An overhung pinion shaft in a farm gearbox runs in two tapered bearings. This part holds both as a removable cartridge and closes the box. 3,000 a year are needed.

Positions count from the flange's seating face, outward positive.

- Housing bore: 78 mm H7, sealed by a 73 x 2.5 mm O-ring. Room inward: 22 mm.
- Four M8 flange screws, 94 mm circle, 8.5 mm grip, 18 mm heads.
- Inner cup: 59.13 mm outside, back at -7.62 mm; about 7.4 kN radial and 2.6 kN outward thrust.
- Outer cup: 50.29 mm outside, 10.67 mm wide, back at -4.12 mm. It is pushed inward with about 1.3 kN.
- Shaft seal: 38.1 mm, 4.76 mm wide, flush at 17.5 mm, changed from outside.
- Splashed oil must reach both bearings and return from the seal.
- Mounting planes lie 52.4 mm from the axis.

The outer cup is wider than the seal, so it cannot enter from outside. The bore is therefore stepped: the 50.29 mm cup drops through the 59.08 mm seat of the inner one. The step left between them takes the pinion's steady thrust in solid iron.

Nothing solid can then stop the outer cup from moving inward, so a 53 mm groove takes a bought 50 mm circlip behind it. The cup seat is 0.25 mm longer than needed, so the cup can slide clear while the ring goes in.

Four channels, 8 mm wide, pass behind the cups. They carry oil to the bearings and back from the seal, and admit a puller. They stop at 33.5 mm radius, leaving 3.5 mm of iron under the O-ring groove.

The part is sand-cast iron with machined seats. Its pilot is 20 mm long. Flats on the 112 mm flange keep it inside the mounting planes.

The part in CadQuery (millimetres):

```python
"""Pinion housing. Channels behind the cups lead oil in between the bearings and back from the seal, and take the claws of a puller"""

from math import cos, radians, tan
import cadquery as cq

INCH = 25.4
LEAD = 0.5
CUP_PRESS = 0.05
CUP_PUSH = 0.02
HEIGHT = 104.8
PAD_H = 3.2
ROOF = HEIGHT / 2 - PAD_H
SEAT = 63
BORE_D = 78
SMALL_OUTSIDE, SMALL_CUP = 50.29, 10.67
LARGE_OUTSIDE, LARGE_WIDTH = 59.13, 15.88
CUP_RING_GROOVE_D, CUP_RING_GROOVE_W, CUP_RING_THICKNESS = 53, 2.15, 2
RING_LIP, RING_ROOM = 1.5, 0.25  # the inner cup backs the groove's lip; the outer cup slides out of the ring's way by RING_ROOM
SHIM_T = 0.2
THIN_SHIM_T = 0.15
FLANGE_D, FLANGE_T, FLANGE_R, FLAT_R, FLANGE_DRAFT = 112, 9.5, 1.2, 4, 2
BOSS_D, BOSS_H, BOSS_R, BOSS_DRAFT = 62, 17.5, 3, 3
FLANGE_AT = SEAT + SHIM_T + 2 * THIN_SHIM_T
SCREW_CIRCLE, SCREW_HOLE, SPOT_D, GRIP = 94, 9, 19, 8.5
PILOT_D = BORE_D - 0.02
SLEEVE_L = 20
PILOT_LEAD = 1
GROOVE_D = 74
GROOVE_W = 3.4
GROOVE_AT = 3.2
CAGE_ROOM_D = 48
ROOM_TOP = 11.5
SEAL_D = 1.5 * INCH
SEAL_W, SEAL_STOP_D = 3 / 16 * INCH, 36
CHANNELS, CHANNEL_W = 4, 8
CHANNEL_STEPS = [(33.5, 0), (28, 9)]  # how far out an oil channel reaches, and up to where
GEAR_BACK = 40
INNER_CUP = GEAR_BACK + LARGE_WIDTH
RING_AT = INNER_CUP + RING_LIP
OUTER_CUP = RING_AT + CUP_RING_THICKNESS
SCREW_AT = SCREW_CIRCLE / 2 * cos(radians(45))
SCREWS = [(x * SCREW_AT, y * SCREW_AT) for x, y in ((1, 1), (-1, 1), (-1, -1), (1, -1))]


def half_section(*corners):
    """A profile to revolve about z, from corners (r, z)."""
    return cq.Workplane("XZ").polyline(corners).close()


def flange_outline():
    """Round, with two flats that lie flush with the housing."""
    return (
        cq.Sketch()
        .circle(FLANGE_D / 2)
        .rect(2 * FLANGE_D, 2 * ROOF, mode="i")
        .vertices(">Y or <Y")
        .fillet(FLAT_R)
        .reset()
    )


def cap_outside():
    """Flange and boss as cast; z = 0 is the flange's seating face."""
    foot, top = BOSS_D / 2 + 2 * BOSS_R, BOSS_D / 2 - (BOSS_H - FLANGE_T) * tan(radians(BOSS_DRAFT))
    flange = (
        cq.Workplane("XY")
        .placeSketch(flange_outline())
        .extrude(FLANGE_T, taper=FLANGE_DRAFT)
        .faces(">Z")
        .edges()
        .fillet(FLANGE_R)
    )
    # the two smallest circles are the boss's top edge and its root
    boss = (
        half_section((0, 0), (foot, 0), (foot, FLANGE_T), (BOSS_D / 2, FLANGE_T), (top, BOSS_H), (0, BOSS_H))
        .revolve()
        .edges(cq.selectors.RadiusNthSelector(0) + cq.selectors.RadiusNthSelector(1))
        .fillet(BOSS_R)
    )
    return flange.union(boss)


def ring_groove(inner_d, outer_d, start, width):
    return half_section(
        (inner_d / 2, start), (outer_d / 2, start), (outer_d / 2, start + width), (inner_d / 2, start + width)
    ).revolve()


def pilot(length):
    """Corners (r, z) from a cap's inner end to its flange"""
    return [(PILOT_D / 2 - PILOT_LEAD, -length), (PILOT_D / 2, PILOT_LEAD - length), (PILOT_D / 2, 0)]


def cup_seat(d, shoulder, room_d):
    """Corners (r, z) from a cup's shoulder, through the room behind it, to the lip that stops the seal"""
    return [(d / 2, shoulder), (room_d / 2, shoulder), (room_d / 2, ROOM_TOP), (SEAL_STOP_D / 2, ROOM_TOP)]


def pinion_housing_bore():
    """The outer cup drops through the inner cup's seat; the step between the two takes the pinion's thrust"""
    inner, outer, step = (LARGE_OUTSIDE - CUP_PRESS) / 2, SMALL_OUTSIDE - CUP_PUSH, INNER_CUP - FLANGE_AT
    return [(inner + LEAD, -SLEEVE_L), (inner, LEAD - SLEEVE_L), (inner, step), (outer / 2, step),
            *cup_seat(outer, OUTER_CUP + SMALL_CUP + RING_ROOM - FLANGE_AT, CAGE_ROOM_D)]


def seal_bore():
    return [(SEAL_STOP_D / 2, BOSS_H - SEAL_W), (SEAL_D / 2, BOSS_H - SEAL_W), (SEAL_D / 2, BOSS_H - LEAD), (SEAL_D / 2 + LEAD, BOSS_H)]


def flanged_cap(bore):
    end = bore[0][1]
    return (
        cap_outside()
        .union(half_section((0, end), *pilot(-end), (0, 0)).revolve())
        .cut(half_section((0, end), *bore, *seal_bore(), (0, BOSS_H)).revolve())
        .cut(ring_groove(GROOVE_D, BORE_D, -GROOVE_AT - GROOVE_W, GROOVE_W))
        .copyWorkplane(cq.Workplane("XY", origin=(0, 0, FLANGE_T)))
        .pushPoints(SCREWS)
        .cboreHole(SCREW_HOLE, SPOT_D, FLANGE_T - GRIP, FLANGE_T)
    )


housing = flanged_cap(pinion_housing_bore()).cut(
    ring_groove(CAGE_ROOM_D, CUP_RING_GROOVE_D, RING_AT - FLANGE_AT, CUP_RING_GROOVE_W)
)
for reach, floor in CHANNEL_STEPS:
    # each slot runs right across the bore and makes two opposite channels
    for i in range(CHANNELS // 2):
        housing = housing.cut(
            cq.Workplane("XY", origin=(0, 0, -SLEEVE_L))
            .slot2D(2 * reach, CHANNEL_W, (2 * i + 1) * 180 / CHANNELS)
            .extrude(SLEEVE_L + floor)
        )

result = housing
```
